Where a drone's arm folds, its hinge end swings out through a slot in the side of a hollow stub. Spray must be kept out of that slot while the arm is open, and three wires need something smooth to bend round when it folds. Design the piece that does both. It turns with the arm through 101°.

Datum: the hinge pin's axis and the slot's mid-plane.
- Pin: 5 mm.
- Two lugs of the arm surround the pin, from 5 to 8.8 mm above and below the mid-plane.
- The stub has a round seat about the pin, 17.8 mm across.
- The slot is 18.2 mm high at the pin and flares by 1.2° on each face toward the outside, in a direction 49° from the arm's axis. Along the arm that makes 0.8°, and 19.3 mm at the flange. It runs 39 mm along the arm, to the arm's flange.
- The thickest wire is 3.6 mm and wants a centreline radius of three diameters.

Quantity: 80,000 a year.

It has to seal against cast faces and still turn, so it is soft: EPDM, which stands weather and water-based sprays.

A drum round the pin does two jobs. At 18 mm across it is 0.2 mm over its seat, so it closes the slot's end at every angle. A 3.6 mm wire laid round it bends on 9 + 1.8 = 10.8 mm, which is three diameters. As the drum turns with the arm, the wires don't rub on it.

From the drum a tail runs to the flange, 39 mm from the pin, and covers the rest of the slot. It is 2.4 mm thick, and 1.5 mm where the lugs back it. Drum and tail follow the slot's flare and stand 0.25 mm proud on each face, so they wipe roof and floor. Recesses take the two lugs, and the pin passes a 5.2 mm hole.

Between 9 and 18 mm from the pin the lugs stand out through the tail. Recesses open to roof and floor would leave a slit there, 9 mm long and 0.35 mm high over each lug's outer face, and spray would get in. So a bridge of the boot, 1 mm wide and 0.5 mm thick, crosses each lug from drum to tail: 0.35 mm to fill the slit and 0.15 mm of squeeze, which is 30%. It stays shut until the castings let the slit grow to 0.5 mm. The 0.25 mm of drum and tail would squeeze a bridge of 0.6 mm by 42%, and make the arm stiff to turn. Squeezed to 0.35 mm the bridge spreads to 1.4 mm, for which there is room on both sides. The boot slides onto the lugs at 45° to the arm and is bonded to them, so that roof and floor don't drag the bridges along.

The bridges would lock the boot in a plain two-part mould. It is therefore pressed round a core, between two halves that part at the mid-plane, square to the pin. The core fills the space behind the tail, and its two tongues fill the recesses under the bridges. The halves open first, and draw the pins for the 5.2 mm hole out of the tongues. Then the boot is pulled off the core at 45° to the arm, in the slot's plane; the lugs' wedge gives the tongues their draft.

The part in FreeCAD (millimetres):

```python
"""Hinge boot. Shuts the stub's channel: its drum turns in the stub's seat, and its tail wipes roof and floor. The wires bend round the drum, on three diameters.

The origin is the centre of the fork that carries the stub, and x runs along the arm. The pin's axis stands at x = 31, y = -12.5; z = 0 is the slot's mid-plane.
"""

import math
import FreeCAD as App
import Part
from FreeCAD import Vector

FINE_DRAFT = 0.6
WHEELBASE = 1500
ROTOR_ANGLE = 22.5  # each side of a diagonal
FORK_R = 365
UP = Vector(0, 0, 1)
_ROTOR = App.Rotation(UP, ROTOR_ANGLE).multVec(Vector(WHEELBASE / 2, 0, 0)) - Vector(FORK_R, 0, 0)
SPLAY = math.degrees(math.atan2(_ROTOR.y, _ROTOR.x))
STUB_END = 70
SLOT_HALF = 9.1
SLOT_DRAFT = 1.2
PIN_X = 31
PIN_Y = 12.5
PIN_D = 5
LUG_IN, LUG_OUT, LUG_EYE = 5, 8.8, 5.5
FLANGE_D = 31
LUG_EDGE = ((PIN_X + 11, -14), (PIN_X + 17, -13.5))
DRUM_R = 9
BOOT_TAIL = (10, 12.4)
BOOT_SQUEEZE = 0.25
LUG_BACK = 10.9
BRIDGE_W, BRIDGE_T = 1, 0.5  # the boot's bridge over each lug, from drum to tail
ALONG_Y = App.Placement(Vector(0, 0, 0), App.Rotation(Vector(1, 0, 0), 90))  # draw in x and z, grow along -y


def tan(degrees):
    return math.tan(math.radians(degrees))


def sides(points, z=0):
    """The lines and arcs through corners (x, y) or (x, y, radius), in order."""
    spots, corners, edges = [Vector(p[0], p[1], z) for p in points], [], []
    for k, (p, here) in enumerate(zip(points, spots)):
        if len(p) > 2:
            back = (spots[k - 1] - here).normalize()
            on = (spots[(k + 1) % len(spots)] - here).normalize()
            half = back.getAngle(on) / 2
            reach = p[2] / math.tan(half)
            middle = here + (back + on).normalize() * (p[2] / math.sin(half) - p[2])
            corners.append((here + back * reach, middle, here + on * reach))
        else:
            corners.append((here,))
    for corner, following in zip(corners, corners[1:] + corners[:1]):
        if len(corner) > 1:
            edges.append(Part.Arc(*corner).toShape())
        if (following[0] - corner[-1]).Length > 1e-5:
            edges.append(Part.LineSegment(corner[-1], following[0]).toShape())
    return edges


def outline(points, z=0):
    return Part.Wire(sides(points, z))


def Post(d, z0, z1):
    """A round boss or pin on the pin's axis, d across."""
    return Part.makeCylinder(d / 2, z1 - z0, Vector(PIN_X, -PIN_Y, z0))


def Prism(points, z0, z1, on=App.Placement()):
    """An outline at z0, extruded to z1."""
    solid = Part.Face(outline(points, z0)).extrude(Vector(0, 0, z1 - z0))
    solid.Placement = on
    return solid


STUB = App.Rotation(UP, SPLAY)
PIN = STUB.multVec(Vector(PIN_X, PIN_Y, 0))


def channel_half(y):
    """Half the height of a stub's channel, so far from the fork's middle."""
    return SLOT_HALF + (y - PIN.y) * tan(SLOT_DRAFT)


def lug_layer(way, more=0):
    """The wedge that one lug fills, or more than that outward; it follows the flare of the stub's channel."""
    rise, out = (STUB_END + 2 - PIN_X) * tan(FINE_DRAFT), LUG_OUT + more
    return Prism([(PIN_X - 10, way * (LUG_IN + rise / 4)), (STUB_END + 2, way * (LUG_IN - rise)), (STUB_END + 2, way * (out + rise)),
                  (PIN_X - 10, way * (out - rise / 4))], -60, 60, on=ALONG_Y)


def lug_outline(inside):
    """An eye round the pin, the pad on which the folded arm stops, and a back that lies behind the boot; inside: the corners of its other edge."""
    reach, (_, (pad_x, pad_y)) = LUG_EYE * math.sqrt(2), LUG_EDGE
    return [(PIN_X - reach, -PIN_Y, LUG_EYE), (PIN_X, -PIN_Y - reach, LUG_EYE), (PIN_X + reach - 0.9, -PIN_Y - 0.9, 1), LUG_EDGE[0], (pad_x, pad_y, 1),
            (pad_x - pad_y - LUG_BACK, -LUG_BACK, 1), (STUB_END + 1, -LUG_BACK), *inside]


def lug_flank(y):
    """The point at that y on the 45 degree line that leaves the eye toward the arm's axis."""
    return PIN_X - LUG_EYE * math.sqrt(2) + PIN_Y + y, y


def half(x):
    return channel_half(STUB.multVec(Vector(x, PIN_Y, 0)).y) + BOOT_SQUEEZE


inner, outer = BOOT_TAIL
drum = Post(2 * DRUM_R, -12, 12)
tail = Prism([(PIN_X, -outer), (STUB_END, -outer), (STUB_END, -inner), (PIN_X + 15, -inner, 8), (PIN_X, -PIN_Y + DRUM_R - 1.5)], -12, 12)
boot = drum.fuse(tail).removeSplitter()
boot = boot.common(Prism([(x, way * half(x)) for x, way in ((0, -1), (STUB_END, -1), (STUB_END, 1), (0, 1))], -40, 40, on=ALONG_Y))

# recesses for the lugs, open to roof and floor but for the bridges, which shut the slit where the lugs stand out through the tail
start, edge = PIN_X + DRUM_R - 1.5, BRIDGE_W - outer
for way in (1, -1):
    strip = Part.makeBox(STUB_END - start, edge + 20, 5, Vector(start, -20, min(way * 7, way * 12)))
    bridge = lug_layer(way, BRIDGE_T).common(strip.cut(lug_layer(way)))
    lug = Prism(lug_outline([(STUB_END + 1, 6), lug_flank(6)]), -FLANGE_D, FLANGE_D)
    boot = boot.cut(lug_layer(way, 4).common(lug).cut(bridge))
boot = boot.cut(Post(PIN_D + 0.2, -12, 12))

result = boot.removeSplitter()
Part.show(result)
```
